The stationary body of a ball screw linear module carries two guide rails and joins two end blocks 320 mm apart. Positions are (y, z) in mm from mid-width and the flat bed below.

- Rails: 12 wide, at y ±27, seated at z 8.5; thirteen M3 screws each, pitch 25. One is located sideways, the other adjusted parallel.
- Carriage: reaches y ±41 at z 21.5 to 31; tube of radius 14 about (0, 21); 7 wide ribs rise at y ±27.
- Sealing strips: 10 x 1, underside z 36, centred on y ±27; outer edges guided here.
- Cover: closes the top between the ribs, its edges at y ±23 grooved for the strips' inner edges; screwed to one end block, sliding on screw tips at the other.
- End blocks: M4 at (±39, 35.5), M5 at (±11, 4.5), 4 mm pins at (±39, 3.5).
- Grease access: 10 mm, z 26.5, 32.5 either side of mid-length, both sides.
- Bed clamps and a sensor duct attach anywhere along it.
- Width limit 105; 700 N thrust, 1,300 N carriage load; dry chips.
- 1,500 a year.

Almost everything here runs the full length, so I extrude a U in 6063-T6 and mill only what needs accuracy. The walls are 3.5 mm thick and leave 0.5 mm beside the carriage. A trough of radius 15.5 clears the tube by 1.5 mm and leaves 5.5 mm of floor.

The rail beds are milled 0.5 mm into the floor. One rail meets a shoulder 2.5 mm high. The other has 0.3 mm of play, with a 2 mm recess behind it for resin once it is set parallel.

Lips reach inward over the carriage to form the outer wall of each 8 mm rib slot. A groove 1.6 mm high and 1.5 mm deep in each lip guides the strip's edge. Outside, a low groove 3.5 mm high takes bed clamps, and a T-slot with a 3 mm mouth takes the sensor duct. All grooves are open, so the die needs no core. The end holes are drilled in a jig that locates on the first rail's bed and shoulder, because the pins place the screw's bearings.

The model, in CadQuery:

```python
"""Frame."""

import math
import cadquery as cq

LENGTH, WIDTH, HEIGHT = 320, 90, 39
END, AXIS = LENGTH / 2, 21
ROW = 27  # rails, ribs and strips, to each side of the middle
SLOT = 8
GROOVE_DEPTH, CLAMP_GROOVE, SENSOR_GROOVE = 2.5, (5.5, 9), (34, 37)
SENSOR_DEPTH, SENSOR_LIP, SENSOR_UNDERCUT = 2.8, 1.2, 0.8  # a T-slot; the sensor duct hangs from it
FLOOR, LEDGE, INSIDE, LIP_Z, EDGE_Z, TROUGH_R = 9, 11, 41.5, 31.7, 34.5, 15.5
BED_Z, BED_IN, BED_PLAY = 8.5, 15, 0.3  # rail beds; the second rail has play to be set parallel
BACKING_L = 296
BACKING_W = 2
CORNER_SCREW = (39, 35.5)
FLOOR_SCREW = (11, 4.5)
DOWEL = (39, 3.5)
CORNER_THREAD = 13
FLOOR_THREAD = 13
DOWEL_DEPTH = 8
DOWEL_SEAT = 3.98
GREASE_Z, PLUG_HOLE = 26.5, 10
RAIL_W = 12
RAIL_PITCH = 25
RAIL_HOLES = 13
BED_W = ROW + RAIL_W / 2 - BED_IN
GROUP = 32.5
STRIP_T = 1
STRIP_Z = 36
STRIP_GROOVE_DEPTH, STRIP_PLAY = 1.5, 0.3  # their edges run in grooves of frame and cover
PITCH = {3: 0.5, 4: 0.7, 5: 0.8}
SIDES = (-1, 1)
RAIL_SCREWS = [((k - RAIL_HOLES // 2) * RAIL_PITCH, s * ROW) for s in SIDES for k in range(RAIL_HOLES)]


def pair(place):
    return [(s * place[0], place[1]) for s in SIDES]


def drilled(d, depth, bore, bore_depth):
    """A drilled hole with its conical tip, widened to bore down to bore_depth; it runs along +z."""
    profile = [(0, 0), (bore / 2, 0), (bore / 2, bore_depth), (d / 2, bore_depth), (d / 2, depth), (0, depth + 0.3 * d)]
    return cq.Workplane("XZ").polyline(profile).close().revolve(360, (0, 0), (0, 1)).val()


def tapped(m, depth):
    return drilled(m - PITCH[m], depth + 3 * PITCH[m], m, depth)


def corners(*places):
    """Picks the vertices at these places and at their mirror images."""
    return lambda v: any(math.dist((abs(v.X), v.Y), p) < 0.01 for p in places)


def strip_groove(way):
    """Corners of the groove in a slot's outer (1) or inner (-1) wall, from above, and the wall's lower edge."""
    wall, low, high = ROW + way * SLOT / 2, STRIP_Z - STRIP_PLAY, STRIP_Z + STRIP_T + STRIP_PLAY
    root = wall + way * STRIP_GROOVE_DEPTH
    return [(wall, high), (root, high), (root, low), (wall, low), (wall, EDGE_Z)]


def frame_section():
    """Grooves for clamps and sensors outside, lips above."""
    side, root, lip = WIDTH / 2, WIDTH / 2 - GROOVE_DEPTH, ROW + SLOT / 2
    shoulder = ROW + RAIL_W / 2
    groove = [(side, CLAMP_GROOVE[0]), (root, CLAMP_GROOVE[0]), (root, CLAMP_GROOVE[1]), (side, CLAMP_GROOVE[1])]
    flank = [(side, 0), (side - SENSOR_LIP, 0), (side - SENSOR_LIP, SENSOR_UNDERCUT), (side - SENSOR_DEPTH, SENSOR_UNDERCUT)]
    t_slot = [(y, SENSOR_GROOVE[0] - z) for y, z in flank] + [(y, SENSOR_GROOVE[1] + z) for y, z in flank[::-1]]
    inside = [(lip + 2, EDGE_Z), (lip + 4, LIP_Z), (INSIDE, LIP_Z), (INSIDE, LEDGE)]
    half = [(side, 0), *groove, *t_slot, (side, HEIGHT), (lip, HEIGHT), *strip_groove(1), *inside,
            (shoulder, LEDGE), (shoulder, FLOOR)]
    outline = half + [(-y, z) for y, z in half[::-1]]
    return (
        cq.Sketch()
        .polygon(outline + outline[:1])
        .vertices().filter(corners((side, HEIGHT), *inside[:3])).fillet(0.8).reset()
        .vertices().filter(corners(*groove, *t_slot[3:5], (lip, HEIGHT), *strip_groove(1), inside[3])).fillet(0.5).reset()
        .vertices().filter(corners(*t_slot[:3], *t_slot[5:])).fillet(0.35).reset()
        .push([(0, AXIS)]).circle(TROUGH_R, mode="s").reset()
    )


def backing():
    """The recess behind the second rail, which runs out at both ends."""
    return (
        cq.Workplane("XY", origin=(0, BED_IN + BED_W / 2 + BACKING_W, BED_Z))
        .slot2D(BACKING_L + BED_W, BED_W)
        .extrude(LEDGE - BED_Z)
    )


frame = cq.Workplane("YZ", origin=(-END, 0, 0)).placeSketch(frame_section()).extrude(LENGTH)

for s, play in ((-1, 0), (1, BED_PLAY)):
    shoulder = ROW + RAIL_W / 2 + play
    frame = frame.cut(
        cq.Workplane("XY", origin=(0, s * (BED_IN + shoulder) / 2, BED_Z))
        .box(LENGTH, shoulder - BED_IN, LEDGE - BED_Z, centered=(True, True, False))
    )
frame = frame.cut(backing())

for y in (WIDTH / 2, -INSIDE):
    frame = frame.cut(
        cq.Workplane("XZ", origin=(0, y, 0))
        .pushPoints(pair((GROUP, GREASE_Z)))
        .circle(PLUG_HOLE / 2)
        .extrude(WIDTH / 2 - INSIDE)
    )

frame = frame.cut(cq.Workplane("XY").pushPoints(RAIL_SCREWS).circle(3 / 2).extrude(BED_Z))

for place, hole in (
    (CORNER_SCREW, tapped(4, CORNER_THREAD)),
    (FLOOR_SCREW, tapped(5, FLOOR_THREAD)),
    (DOWEL, drilled(3.8, DOWEL_DEPTH + 1.5, DOWEL_SEAT, DOWEL_DEPTH + 1)),
):
    for e in SIDES:
        end = cq.Plane(origin=(e * END, 0, 0), xDir=(0, -e, 0), normal=(-e, 0, 0))
        frame = frame.cut(
            cq.Workplane(end).pushPoints(pair(place)).eachpoint(lambda loc: hole.moved(loc), True)
        )

result = frame
```
